This is the air muscle on the back of a long finger in a rehabilitation glove: pressure curls the finger, vacuum straightens it. From the rear face of a fingertip cap (0 mm), five rings with 9.7 mm bores, each 6.4 mm long, have their front faces at 11.6, 29.6, 47.6, 65.6 and 83.6 mm; a collar's face stands at 101.6 mm. The cap has a blind 7 mm bore, 6.7 mm deep, with a 9 mm groove from 2.8 to 4 mm in. The collar's socket is 10 mm across and 6.3 mm deep, with an 11 mm groove 3 mm in. It must pull with at least 11.8 N at -85 kPa, lengthen by 75 mm in a fist, and stand 135 kPa. Between the rings there is room for 20 mm across. The rings are of soft TPE, and a thin sleeve opens them while the muscle is threaded through. It sees sweat and 200,000 strokes. Make 30,000 a year.

Pull comes from area: 11.8 N at 85 kPa asks 139 mm². Folds of 17.5 mm over 10 mm roots have a mean diameter of 13.4 mm at the middle of the walls, so 142 mm² and 12.0 N.

Six groups of four folds at 2.9 mm pitch fill the gaps between cap, rings and collar. The 75 mm of stroke is then 3.1 mm a fold. Plain lengths of 10 mm sit 0.3 mm tight in the rings.

One blow-moulded piece in a soft PP-based elastomer has no joint along the finger. The wall is 0.4 mm at the roots and 0.25 mm at the crests, where blowing thins it. Inside radii of 0.3 and 0.35 mm avoid sharp creases; life remains to be tested.

The closed nose has a 7.5 mm shank and a barb 1 mm high with a square shoulder, which locks in the cap's groove. The open neck is 10.5 mm, 0.5 mm tight in the collar, and its 0.5 mm bead snaps into the groove there.

The part in CadQuery (millimetres):

```python
"""Finger bellows."""

import math
import cadquery as cq

NECK_D, NECK_L, NECK_WALL = 10.5, 6, 0.45  # a neck seals on its moulded outside
BEAD_AT, BEAD_H = 3, 0.5  # every open end has a barbed bead, which snaps into a groove of its socket
NOSE_L, NOSE_D, NOSE_TIP_D = 6.5, 7.5, 6  # the closed end of a digit's tube is a barb in the cap
NOSE_BARB_H, NOSE_RADII = 1, (0.2, 0.65)  # its square shoulder locks in a groove of the cap against the vacuum's pull; radii at its root and crest
NECK_GRIP = 0.5
SEAT_PLAY = 0.05
FINGER_FOLDS = dict(d=17.5, root=10, walls=(0.4, 0.25), radii=(0.3, 0.35), folds=4, pitch=2.9)  # 87 Shore A, E 40 MPa
RING_L = 6.4
SOCKET_D = NECK_D - NECK_GRIP
GROUP_L = FINGER_FOLDS["folds"] * FINGER_FOLDS["pitch"]
RING_PITCH = GROUP_L + RING_L


def course(wheels):
    """The line of a band that runs over wheels (x, y, r): r > 0 turns it left, r < 0 right, 0 is an end or a sharp corner."""
    line = cq.Workplane("XY").moveTo(*wheels[0][:2])
    for (x0, y0, r0), (x1, y1, r1) in zip(wheels, wheels[1:]):
        way = math.atan2(y1 - y0, x1 - x0) - math.asin((r1 - r0) / math.hypot(x1 - x0, y1 - y0))
        left_x, left_y = -math.sin(way), math.cos(way)
        if r0:
            line = line.tangentArcPoint((x0 - left_x * r0, y0 - left_y * r0), relative=False)
        line = line.lineTo(x1 - left_x * r1, y1 - left_y * r1)
    return line


def bead(d, long, tip_d):
    """A barbed end as (length from the folds, radius, bend): its shoulder, round crest and taper."""
    return [(BEAD_AT, d / 2, 0), (BEAD_AT + 1.1 * BEAD_H, d / 2, -BEAD_H), (long, tip_d / 2, 0)]


def nose_barb(wall):
    """The closed end in the same terms, that far under its skin: its square shoulder, round crest, taper and tip."""
    (root, crest), shank, tip = NOSE_RADII, NOSE_D / 2, NOSE_L - wall
    return [
        (BEAD_AT - root, shank + root, root + wall),
        (BEAD_AT + SEAT_PLAY + crest, shank + NOSE_BARB_H - crest, wall - crest),
        (tip, (NOSE_TIP_D - wall) / 2, 0),
        (tip, 0, 0),
    ]


def bellows_skin(d, root, walls, radii, folds, pitch, groups=1, inner=False):
    """The wheels of a bellows' outer or inner skin, from its closed end to its open end. The folds start at x = 0."""
    at_root, at_crest, at_neck = (*walls, NECK_WALL) if inner else (0, 0, 0)
    ends, wheels = {(0, 0): NOSE_D, (groups - 1, 2 * folds): NECK_D}, []
    for group in range(groups):
        for k in range(2 * folds + 1):
            x = group * RING_PITCH + k * pitch / 2
            if k % 2:
                bend = radii[1] + walls[1]
                wheels.append((x, d / 2 - bend, at_crest - bend))
            else:
                floor = ends.get((group, k), root) / 2 - (at_root if 0 < k < 2 * folds else at_neck)
                wheels.append((x, floor + radii[0] + at_root, radii[0] + at_root))
    front = [(-run, y, r) for run, y, r in reversed(nose_barb(at_neck))]
    neck = bead(NECK_D - 2 * at_neck, NECK_L, SOCKET_D - 2 * at_neck)
    rear = [(wheels[-1][0] + run, y, r) for run, y, r in neck]
    return front + wheels + rear


def bellows_wall(sizes):
    """Half section of the wall: out along the outer skin and back along the inner one."""
    back = [(x, y, -r) for x, y, r in reversed(bellows_skin(**sizes, inner=True))]
    return course(bellows_skin(**sizes) + back).close()


sizes = dict(FINGER_FOLDS, groups=6)

result = bellows_wall(sizes).revolve(360, (0, 0, 0), (1, 0, 0))
```
